- Pushes a sensor nose out of a robot's head against cabinet doors.
- Datum: the ram's rear end, forward positive, in mm.
- Slides dry in an anodised barrel of 48.2 bore. A fixed 4 mm key in the barrel's top must stop it turning and end its stroke: it stands at 10 with the ram out, at 90 with it in.
- Rear: a round plate with the lead nut, on two M2.5 screws 41 apart. The 5 mm lead screw reaches in to 91, beside several thin leads.
- Front: the nose slides on the 48 diameter. Its floor rests at 140 and springs back by 4. An M3 key at 120 holds it.
- Nose spring: 22 outside, from 120.5 to 142.5, round a switch with an M6 stud.
- Four 1.2 mm leads go on into the nose, one below the axis and three above.
- 10 N on the nose. 100 a year.

Acetal slides dry on anodised aluminium, weighs little at the end of a hanging arm and turns easily, so the ram is turned from bar at 48 mm diameter. It is 136 mm long, which leaves the nose its 4 mm.

From behind, a 34 mm bore runs 110 mm deep, past the end of the lead screw, with room for the leads beside it. The remaining 7 mm wall takes the two M2.5 threads. In front, a 23 mm pocket, 15.5 mm deep, seats the spring. Between the two a 10.5 mm web holds the switch's stud in a 6 mm hole.

The keyway is milled 4.2 mm wide and 2.5 mm deep, leaving 4.5 mm of wall. Its round ends meet the key at both ends of the 80 mm stroke, so they are the stops.

Two ports lead forward: 3.2 mm for the single lead, inside the spring, and 4.5 mm for the other three, outside it. The nose's M3 hole stops short of the pocket.

The model, in CadQuery:

```python
"""Probe ram. z points forward and y up; the ram's rear end lies at z = 18.

RAM_Y, RAM_WALL, KEY_Y, NOSE_KEY_Y and NOSE_FLOOR are places on the same axis with the sign turned: forward is negative.
"""

import cadquery as cq

BOTH = (-1, 1)
LEAD_IN = 0.5
KEY_Y = -88
RAM_D, RAM_Y, RAM_BORE, RAM_WALL = 48, (-154, -18), 34, -128  # bore
PROBE_RANGE = (-20, 60)
NOSE_TRAVEL = 4
NOSE_KEY_Y = -138
NOSE_FLOOR, NOSE_RECESS = RAM_Y[0] - NOSE_TRAVEL, (45, 2.5)  # the recess holds the leads
RAM_PORTS = ((0, -8, 3.2), (6.5, 13, 4.5))  # x, y, diameter
NOSE_SPRING = dict(wire=1.2, outer=22, active_coils=7, free_length=27, fitted_length=22)  # presses the nose forward with 2 to 3 N
NUT_BOLTS = 20.5


def middle(ends):
    return sum(ends) / 2


KEY_W = 4.2
KEY_DEPTH = 2.5
SPRING_POCKET = NOSE_SPRING["outer"] + 1
SWITCH_D = 6
SENSOR_Z = NOSE_RECESS[1] - NOSE_FLOOR
NOSE_SPRING_SEAT = SENSOR_Z - NOSE_SPRING["fitted_length"]
KEY_PLAY = 0.075  # a slot's round ends stand that far inside its key's travel
RAM_SLOT = (-KEY_Y - PROBE_RANGE[1] + KEY_PLAY, -KEY_Y - PROBE_RANGE[0] - KEY_PLAY)


def key_slot(y, ends, width):
    return (
        cq.Workplane("XZ", origin=(0, y, middle(ends)))
        .slot2D(ends[1] - ends[0] + width, width, 90)
        .extrude(-10)
    )


(tip, back), pocket = (-y for y in RAM_Y), SPRING_POCKET
ram = (
    cq.Workplane("XY", origin=(0, 0, back))
    .circle(RAM_D / 2)
    .extrude(tip - back)
    .faces("<Z").workplane().hole(RAM_BORE, -RAM_WALL - back)
    .faces(">Z").workplane().hole(pocket, tip - NOSE_SPRING_SEAT)
    .faces(">Z").workplane().hole(SWITCH_D, tip + RAM_WALL)
    .faces("<Z").edges().chamfer(LEAD_IN)
    .faces(">Z").edges(cq.selectors.RadiusNthSelector(0)).chamfer(LEAD_IN)
    .faces(">Z").edges(cq.selectors.RadiusNthSelector(-1)).chamfer(1)
)
ram = ram.cut(key_slot(RAM_D / 2 - KEY_DEPTH, RAM_SLOT, KEY_W))
ram = ram.cut(cq.Workplane("XZ", origin=(0, RAM_D / 2, -NOSE_KEY_Y)).circle(3 / 2).extrude(9.5))
for x, y, d in RAM_PORTS:
    ram = ram.cut(cq.Workplane("XY", origin=(x, y, tip)).circle(d / 2).extrude(-(tip + RAM_WALL)))
ram = ram.cut(
    cq.Workplane("XY", origin=(0, 0, back))
    .pushPoints([(s * NUT_BOLTS, 0) for s in BOTH])
    .circle(2.5 / 2)
    .extrude(10)
)

result = ram
```
